- Covers a 200 V buffer tank and carries its two lead sockets, so that lifting it cuts the power.
- Datum: centre of the tank's rim plane, z up.
- Rim outline: x = ±65.5; y = −42.5 at two front lobes (|x| > 43.5), −34.5 between them; back +42.5, bowed to +48.5.
- Contact pins at x = ±54, y = 0, rising to z = 16.9. They leave the sockets after 11.9 mm of lift; the tank must still be covered then.
- Lead bodies: 16 mm flange, shank tapering from 9.4 to 8.9 mm, barb 15 mm below the flange. Socket mouths sit at z = 5.
- A thumb bridge, 87.5 × 6 mm, or two thumb tabs reaching x = ±44, pass up through the middle. A 12 mm finger must not.
- Cell parts fill |y| < 30 below the rim.
- Turned round, it must not connect.
- Lifted with up to 40 N. 5,000 a year.

This lid is both guard and switch, so its heights matter most. I mould it in clear blue polycarbonate, 3 mm thick, 140 × 100 mm over the skirt.

The skirt hangs 15 mm below the rim. The pins part at 11.9 mm, so in a level lift the tank is still covered when the circuit opens.

Two bosses, 16.5 mm across and 12 mm high, make up the 15 mm grip length of the lead bodies with the lid's own thickness. Their holes taper with the shanks.

The slot is 89 × 10 mm. It clears the bridge by 2 mm a side in width and the tabs by 0.5 mm at each end, and is narrower than the test finger.

The skirt follows the set-back front. Turned round, it lands on the rim instead of passing over it. Two fins, 1.8 mm thick and as deep as the skirt, hold up the other side. The lid then stands level and 15 mm high, with the sockets 3 mm above the pins.

CAD program (build123d, mm):

```python
"""Lid. Its origin lies in the plane of the skirt's lower edge, 15 mm below the centre of the tank's rim plane; z is up."""

import math
from build123d import *

WALL = 3
DRAFT = 1
LID_PLAN = (70, 47, 38.5, 47, 6, 36)
STEP_RUN, CORNER_R, STEP_R = 3, 5, 1.5
LID_H = 18
SLOT_L, SLOT_W = 89, 10
BOSS_D, BOSS_H = 16.5, 12
FIN_X, FIN_Y, FIN_L = 33, 34.5, 8  # fins that keep a reversed lid level on the rim, clear of the pins
PIN_X = 54
SHANK_D = 8.8
SHROUD = 3  # the shank reaches under the lid and keeps a finger off the socket


def plan(half, lobe, front, back, bow, step, inset=0):
    """Two lobes at the front, the middle set back, a bowed back: the lid fits one way only."""
    right = [(step, -front), (step + STEP_RUN, -lobe), (half, -lobe), (half, back)]
    with BuildSketch() as outline:
        with BuildLine():
            Polyline(*[(-x, y) for x, y in right[::-1]], *right)
            ThreePointArc((half, back), (0, back + bow), (-half, back))
        make_face()
        fillet([v for v in outline.vertices() if abs(v.X) > step + 1], CORNER_R)
        fillet([v for v in outline.vertices() if math.isclose(abs(v.X), step)], STEP_R)
        if inset:
            offset(amount=-inset)
    return outline.sketch


with BuildPart() as room:
    extrude(plan(*LID_PLAN, WALL), LID_H - WALL, taper=DRAFT)
    fillet(room.edges().group_by(Axis.Z)[-1], 0.6)
with BuildPart() as lid:
    extrude(plan(*LID_PLAN), LID_H, taper=DRAFT)
    fillet(lid.edges().group_by(Axis.Z)[-1], 2)
    add(room.part, mode=Mode.SUBTRACT)
    with BuildSketch(Plane.XY.offset(LID_H - WALL)):
        with Locations((-FIN_X, FIN_Y), (FIN_X, FIN_Y)):
            Rectangle(0.6 * WALL, FIN_L)
    extrude(amount=WALL - LID_H, taper=DRAFT)
    with BuildSketch(Plane.XY.offset(LID_H)):
        with GridLocations(2 * PIN_X, 0, 2, 1):
            Circle(BOSS_D / 2)
    extrude(amount=BOSS_H, taper=DRAFT)
    fillet(lid.edges(Select.LAST).filter_by(GeomType.CIRCLE).group_by(Axis.Z)[0], 1)
    with BuildSketch(Plane.XY.offset(LID_H - WALL)):
        RectangleRounded(SLOT_L, SLOT_W, 1)
    extrude(amount=WALL + 1, mode=Mode.SUBTRACT)
    with BuildSketch(Plane.XY.offset(LID_H - WALL - SHROUD)):
        with GridLocations(2 * PIN_X, 0, 2, 1):
            Circle(SHANK_D / 2 + 0.04)
    extrude(amount=SHROUD + WALL + BOSS_H, taper=-DRAFT, mode=Mode.SUBTRACT)

result = lid.part
```
